This cover closes the gear room of a model-aircraft servo, guides its output and hangs it on the tray. x runs from the middle toward the output, z up from the servo's underside.

- At z = 18.6 it meets a 28.2 x 13.3 mm body, whose 26.18 x 11.28 mm rim enters it by 1 mm, and the tray: two 4.2 mm holes 36.8 mm apart, 48 mm overall at most.
- Four 1.4 mm tapping screws at (±12.5, ±5), tips at 23.2.
- Output, x = 7.5: wheels up to 11.06 mm across, ending at 29.35; then a 6 mm neck. Its lug (radius 4.6, 30° wide, toward +x at neutral, top at 30.25) must stop at ±90°. The horn begins at 32.6.
- Pin, x = 0.7: 1.2 mm, tip at 31.5; wheels of 11.02 mm up to 24.3, a 4.65 mm pinion up to 29.35.
- Stall: 90 N on the neck, 49 N on the pin, 0.294 N·m on the stops.
- 100,000 a year, −10 to 50 °C.

Neck, pin and tray all load this cover, so they share one PBT-GF30 moulding, drawn straight off its core.

Walls are 1 mm. Round the wheels the room is eased to 11.5 mm, which leaves about 0.2 mm beside the teeth. The neck runs in a 6.08 mm bore. Above the stop groove the bore is a full ring 1.8 mm long, so the pressure is 90/(6 x 1.8) = 8.3 MPa. The groove spans 210°; less the lug's 30°, that leaves ±90°.

A boss lengthens the bearing to z = 32.2, 0.4 mm under the horn. A smaller pip covers the pin's 1.21 mm seat. The tabs are 1.8 mm thick and 43 mm overall. Each screw cuts into a 1.25 mm core hole and reaches 4.6 mm into it.

CAD program (FreeCAD, mm):

```python
"""Top case."""

import FreeCAD as App
import Part
from FreeCAD import Vector
from math import radians, tan

LENGTH, WIDTH, CORNER_R, EDGE_R = 28.2, 13.3, 0.6, 0.3  # at the upper seam, where the case is widest
WALL = 1.0
DRAFT = 0.5
UPPER_SEAM = 18.6
ROOF, LAND_TOP = 30.0, 30.6
ROOF_STEPS = [(-9, -4, 30.3), (2, 11.3, ROOF)]  # from x, to x, floor: the lows between the roof's lands
DOME_D, DOME_FOOT, DOME_TOP = 12.6, 30.3, 31.8  # a cone over the output gear and its stop lug
BOSS_D, BOSS_TOP = 8.2, 32.2
PIP_D, PIP_TOP = 3.2, 32.4  # over the gear pin
TAB_SPAN, TAB_WIDTH, TAB_T, TAB_R = 43, 13, 1.8, 1.5
TAB_PITCH, TAB_HOLE = 36.8, 4.2
LEAD_IN = 0.3
FINE_LEAD_IN = 0.15
INNER_R = 0.3
CEILING_RAISE, CEILING_RAISE_SIDE = 0.5, 10  # under the roof's lands and over the last two gears
GEAR_ROOM_D, PINION_ROOM_D = 11.5, 5.4  # the walls are eased round the wheels, and the ceiling over the last pinion
LOW_CEILING = ROOF - WALL
CEILING = LOW_CEILING + CEILING_RAISE
SCREW_X, SCREW_Y = 12.5, 5
CLEAR_D, CORE_D, CORE_DEPTH = 1.5, 1.25, 9.5  # CLEAR_D is the mouth of each core hole's lead-in
TOP_POST_R = 1.4
OUTPUT_X = 7.5
CENTRES, MOTOR_CENTRES = 6.8, 6.4  # from the gear pin to the output, and to the motor
PIN_X = OUTPUT_X - CENTRES
MOTOR_X = PIN_X - MOTOR_CENTRES
PIN_D, PIN_L, PIN_FOOT = 1.2, 13, 18.5
SEAT_PLAY = 0.01
STAGE_FACES = [0.8, 1.3, 2.3, 4.8]
GEAR_GAP, END_PLAY = 0.25, 0.15
FIRST_Z = 19.4
WHEEL_Z = [FIRST_Z + sum(face + GEAR_GAP for face in STAGE_FACES[:k]) for k in range(4)]  # the undersides of the four wheels
NECK_D, NECK_PLAY = 6, 0.08  # with the bores' play and the backlash, the horn rocks by under 2 degrees
TRAVEL = 90  # each way from neutral to the stops
LUG_R, LUG_H, LUG_ANGLE = 4.6, 0.9, 30
SCREWS = [(sx * SCREW_X, sy * SCREW_Y) for sx in (1, -1) for sy in (1, -1)]
UP = Vector(0, 0, 1)


def lean(z):
    """How far the draft has drawn the case's skin in at height z."""
    return abs(z - UPPER_SEAM) * tan(radians(DRAFT))


def edges_at(shape, z):
    return [
        edge for edge in shape.Edges
        if abs(edge.CenterOfMass.z - z) < 1e-3 and all(abs(v.Z - z) < 1e-3 for v in edge.Vertexes)
    ]


def rounded_rectangle(length, width, radius, z, x=0):
    a, b = length / 2 - radius, width / 2 - radius
    arcs = [
        Part.makeCircle(radius, Vector(x + cx, cy, z), UP, 90 * k, 90 * k + 90)
        for k, (cx, cy) in enumerate([(a, b), (-a, b), (-a, -b), (a, -b)])
    ]
    edges = []
    for k, arc in enumerate(arcs):
        following = arcs[(k + 1) % 4]
        edges += [arc, Part.makeLine(arc.Vertexes[-1].Point, following.Vertexes[0].Point)]
    return Part.Wire(edges)


def tapered_block(length, width, radius, z, height, taper, x=0):
    inset = height * tan(radians(taper))
    foot = rounded_rectangle(length, width, radius, z, x)
    top = rounded_rectangle(length - 2 * inset, width - 2 * inset, radius - inset, z + height, x)
    return Part.makeLoft([foot, top], True, True)


def room_outline(z):
    """The inside of the case's walls at height z."""
    a, b = LENGTH / 2 - lean(z) - WALL, WIDTH / 2 - lean(z) - WALL
    return Part.makePolygon([Vector(a, b, z), Vector(-a, b, z), Vector(-a, -b, z), Vector(a, -b, z), Vector(a, b, z)])


case = tapered_block(LENGTH, WIDTH, CORNER_R, UPPER_SEAM, LAND_TOP - UPPER_SEAM, DRAFT)
case = case.makeFillet(EDGE_R, edges_at(case, LAND_TOP))
for start, end, floor in ROOF_STEPS:
    rise = LAND_TOP - floor
    points = [(start + rise, floor), (end - rise, floor), (end + rise, LAND_TOP + rise), (start - rise, LAND_TOP + rise)]
    profile = Part.makePolygon([Vector(x, -WIDTH, z) for x, z in points + points[:1]])
    case = case.cut(Part.Face(profile).extrude(Vector(0, 2 * WIDTH, 0)))
for x, d, top in ((OUTPUT_X, BOSS_D, BOSS_TOP), (PIN_X, PIP_D, PIP_TOP)):
    height = top - CEILING
    boss = Part.makeCone(d / 2, d / 2 - height * tan(radians(DRAFT)), height, Vector(x, 0, CEILING))
    boss = boss.makeFillet(EDGE_R / 2, edges_at(boss, top))
    case = case.fuse(boss)
points = [(0, ROOF), (DOME_D / 2, ROOF), (DOME_D / 2, DOME_FOOT), (BOSS_D / 2 - EDGE_R / 2, DOME_TOP + EDGE_R / 2), (0, DOME_TOP)]
profile = Part.makePolygon([Vector(OUTPUT_X + x, 0, z) for x, z in points + points[:1]])
case = case.fuse(Part.Face(profile).revolve(Vector(OUTPUT_X, 0, 0), UP, 360)).removeSplitter()

# Mounting tabs
case = case.fuse(tapered_block(TAB_SPAN, TAB_WIDTH, TAB_R, UPPER_SEAM, TAB_T, 2 * DRAFT)).removeSplitter()
for x in (-TAB_PITCH / 2, TAB_PITCH / 2):
    case = case.cut(Part.makeCylinder(TAB_HOLE / 2, TAB_T, Vector(x, 0, UPPER_SEAM)))

# Gear room, eased round the wheels and higher under the lands and the dome
room = Part.makeLoft([room_outline(UPPER_SEAM), room_outline(LOW_CEILING)], True, True)
for x, y in SCREWS:
    post = Part.makeCone(TOP_POST_R, TOP_POST_R + lean(LOW_CEILING), LOW_CEILING - UPPER_SEAM, Vector(x, y, UPPER_SEAM))
    if x < 0:
        post = post.rotated(Vector(x, y, 0), UP, 180)  # keeps the cone's seam inside the wall
    room = room.cut(post)
case = case.cut(room).removeSplitter()
case = case.makeFillet(INNER_R, edges_at(case, LOW_CEILING))
for x, top in ((PIN_X, WHEEL_Z[3] + GEAR_GAP), (OUTPUT_X, CEILING)):
    case = case.cut(Part.makeCone(GEAR_ROOM_D / 2, GEAR_ROOM_D / 2 - lean(top), top - UPPER_SEAM, Vector(x, 0, UPPER_SEAM)))
case = case.cut(tapered_block(CEILING_RAISE_SIDE, CEILING_RAISE_SIDE, WALL, LOW_CEILING, CEILING_RAISE, 30, MOTOR_X))
case = case.cut(Part.makeCone(PINION_ROOM_D / 2, PINION_ROOM_D / 2 - FINE_LEAD_IN, CEILING_RAISE, Vector(PIN_X, 0, LOW_CEILING)))
case = case.removeSplitter()

# The output's upper bearing, and the groove whose ends stop its lug
output = Vector(OUTPUT_X, 0, CEILING)
neck_r = (NECK_D + NECK_PLAY) / 2
case = case.cut(Part.makeCylinder(neck_r, BOSS_TOP - CEILING, output))
case = case.cut(Part.makeCone(neck_r + LEAD_IN, neck_r, LEAD_IN, output))
groove_angle = 2 * TRAVEL + LUG_ANGLE
groove = Part.makeCylinder(LUG_R + END_PLAY, LUG_H, output, UP, groove_angle)
case = case.cut(groove.rotated(output, UP, -groove_angle / 2))

# The gear pin's upper seat
pin = Vector(PIN_X, 0, CEILING)
case = case.cut(Part.makeCylinder((PIN_D + SEAT_PLAY) / 2, PIN_FOOT + PIN_L + END_PLAY - CEILING, pin))
case = case.cut(Part.makeCone(PIN_D / 2 + LEAD_IN, PIN_D / 2, LEAD_IN, pin))
for x, y in SCREWS:
    foot = Vector(x, y, UPPER_SEAM)
    case = case.cut(Part.makeCone(CORE_D / 2, CORE_D / 2 - lean(UPPER_SEAM + CORE_DEPTH), CORE_DEPTH, foot))
    case = case.cut(Part.makeCone(CLEAR_D / 2, CLEAR_D / 2 - LEAD_IN, LEAD_IN, foot))

result = case.removeSplitter()
Part.show(result)
```
